Seven small antennas stand round the edge of a flat ring under a drone, and each needs a holder: 280 a year.

The datum is the ring's centre on its top face, with x outward through the antenna.

- Ring: 3 mm thick, 350 mm across. Two screws, 2.9 × 9.5 mm self-tapping, come up through it at x = 155 and 169, both at y = −5.3.
- Antenna: an upright circuit board, 1.6 mm thick, in the plane y = 0. Its stem starts at x = 165 and is 28 mm high, centred 28 mm above the ring. Self-tapping screws of 2.2 × 6.5 mm pass through it at x = 171, z = 18.5 and 37.5.
- The connector and its lead are on the board's +y side, which must stay free.
- With its connector the antenna weighs about 13 g. It meets rotor wash and 5 g landings.
- Metal near the antenna would upset its bearings.

At 5 g the antenna pulls with 0.013 × 5 × 9.81 = 0.6 N, so strength is no issue; what counts is that the board stands square and that no metal is added. PA12 suits both, and it takes self-tapping screws without inserts. At 280 a year printing from powder avoids a mould.

The bracket is an L, 9 mm thick, lying wholly on the board's −y side. Its foot starts at x = 150 and carries the two ring screws in 2.3 mm holes, 8.5 mm deep. They are 14 mm apart, which keeps it from turning. The foot ends at x = 174, just inside the ring's edge, and slopes out above it.

The upright is 16 mm wide and ends at z = 42, level with the top of the stem, so the stem is backed over its full height. Two 1.7 mm holes, 7 mm deep, take its screws. The inner corner has a 3 mm radius.

The model, in FreeCAD:

```python
"""Dipole bracket. Origin at the ring's centre, on its top face; the board lies against its +y side."""

import FreeCAD as App
import Part
from FreeCAD import Vector

BOARD = 1.6
DIPOLE_R, DIPOLE_Z = 165, 28
STEM_H = 28
DIPOLE_SCREW = (6, 9.5)
HOLDER_T, HOLDER_SCREWS = 9, (155, 169)


def rounded(corners):
    """A plate, HOLDER_T thick, with a polygon outline through (x, z, corner radius)."""
    points = [Vector(x, -BOARD / 2, z) for x, z, _ in corners]
    plate = Part.Face(Part.makePolygon(points + points[:1])).extrude(Vector(0, -HOLDER_T, 0))
    for radius in sorted({c[2] for c in corners} - {0}):
        middles = [Vector(x, -(BOARD + HOLDER_T) / 2, z) for x, z, r in corners if r == radius]
        edges = [e for e in plate.Edges if any(e.CenterOfMass.distanceToPoint(m) < 1e-4 for m in middles)]
        plate = plate.makeFillet(radius, edges)
    return plate


HOLDER_HOLES = [(r, -(BOARD + HOLDER_T) / 2) for r in HOLDER_SCREWS]
DIPOLE_HOLES = [(DIPOLE_SCREW[0], s * DIPOLE_SCREW[1]) for s in (-1, 1)]

inner, outer, top = HOLDER_SCREWS[0] - 5, DIPOLE_R + 2 * DIPOLE_SCREW[0], DIPOLE_Z + STEM_H / 2
bracket = rounded([(inner, 0, 0), (outer - 3, 0, 0), (outer, 8, 2), (outer, top, 2), (DIPOLE_R - 4, top, 2), (DIPOLE_R - 4, 12, 3), (inner, 11, 2)])
for x, y in HOLDER_HOLES:
    bracket = bracket.cut(Part.makeCylinder(2.3 / 2, 8.5, Vector(x, y, 0), Vector(0, 0, 1)))
for x, z in DIPOLE_HOLES:
    bracket = bracket.cut(Part.makeCylinder(1.7 / 2, 7, Vector(DIPOLE_R + x, -BOARD / 2, DIPOLE_Z + z), Vector(0, -1, 0)))

result = bracket
Part.show(result)
```
